A robotic mower's caster wheel has a core of two identical pieces, joined for good at the wheel's middle plane after the tyre is slipped on; design that piece. From the middle plane, a ball bearing of 8 × 22 × 7 mm has its outer face at 17 mm. The rubbery tyre reaches to 17 mm too, stretches over a 90 mm rim, and is 97 mm across at its edge; it must not creep off sideways. The axle is an 8 mm rod, whose upright leg passes 28 mm from the middle plane. The wheel carries up to 83 N, and as much sideways at its 52 mm radius, in mud and rain. Yearly need: 24,000.

Using the same piece twice means one mould, and at this number moulded PP is cheap and doesn't mind water. The rim is 90 mm across, and at 17 mm a lip of 93 mm rises to trap the tyre between the halves. The lip stays 2 mm below the tyre's edge, so it doesn't run on the ground. The whole half ends at 20 mm, 8 mm clear of the rod's leg.

A 3 mm disc joins rim and hub, with six 1.3 mm ribs behind it. The bearings end up 27 mm apart between centres, so 83 N sideways at 52 mm loads each with 160 N. With its half of the weight the worse one carries about 200 N, or 1.3 MPa on its seat. That seat is bored to 21.93 mm after moulding, for a sure press fit. Three lugs reach 2 mm into the other half and centre it while the rims are welded; they stand between the ribs, so they miss those of the turned-over half.

The model, in CadQuery:

```python
"""Caster half. Two are welded rim to rim at z = 0, inside the tyre."""

import math
import cadquery as cq

FINE = 0.6  # the draft on ribs, bosses and holes
CASTER_WIDTH = 40
CASTER_SIDE_D = 93
CASTER_BOSS_D = 34
TYRE_BORE = 90
TYRE_WIDTH = 34
CASTER_HUB = 17
PRESS = 0.07  # a bearing's seat in plastic is bored so much tight


def rib(inner, outer, angle, tip, root, thick=1.3):
    """A straight radial rib from inner to outer, thick at its tip, with draft."""
    length, height = outer - inner, root - tip
    grow = 2 * height * math.tan(math.radians(FINE))
    return (
        cq.Workplane("XY", origin=((inner + outer) / 2, 0, tip))
        .rect(length, thick)
        .workplane(offset=height)
        .rect(length + grow, thick + grow)
        .loft(ruled=True)
        .rotate((0, 0, 0), (0, 0, 1), angle)
    )


r, half, side, seat, lip, hub = TYRE_BORE / 2, CASTER_WIDTH / 2, CASTER_SIDE_D / 2, 11 - PRESS / 2, TYRE_WIDTH / 2, CASTER_BOSS_D / 2
profile = [
    (r - 0.25, 0), (r + 0.1, lip), (side, lip), (side - 0.1, half - 1), (side - 1, half), (side - 3, half), (side - 4, half - 1),
    (hub + 1.4, half - 1), (hub + 1.2, half - 1.8), (hub + 0.2, half - 1.8), (hub, half - 0.6),
    (14.5, half - 0.6), (14, CASTER_HUB), (seat + 0.4, CASTER_HUB), (seat, CASTER_HUB - 0.5),
    (seat, CASTER_HUB - 7), (9.3, CASTER_HUB - 7), (9.5, 0), (12.4, 0), (13.6, half - 7), (16, half - 4),
    (r - 4.5, half - 4), (r - 3.5, half - 5), (r - 3.1, 0),
]
wheel = cq.Workplane("XZ").polyline(profile).close().revolve(360, (0, 0, 0), (0, 1, 0))

for angle in range(0, 360, 60):
    wheel = wheel.union(rib(12, r - 1.5, angle, 1, half - 2.5))

for inner, outer, tip, root in ((r - 6, r - 2, 0, half - 2.5), (r - 6, r - 3.25, -2, 0.5)):  # lugs that centre it in the other half
    for angle in (30, 150, 270):
        wheel = wheel.union(rib(inner, outer, angle, tip, root))

result = wheel
```
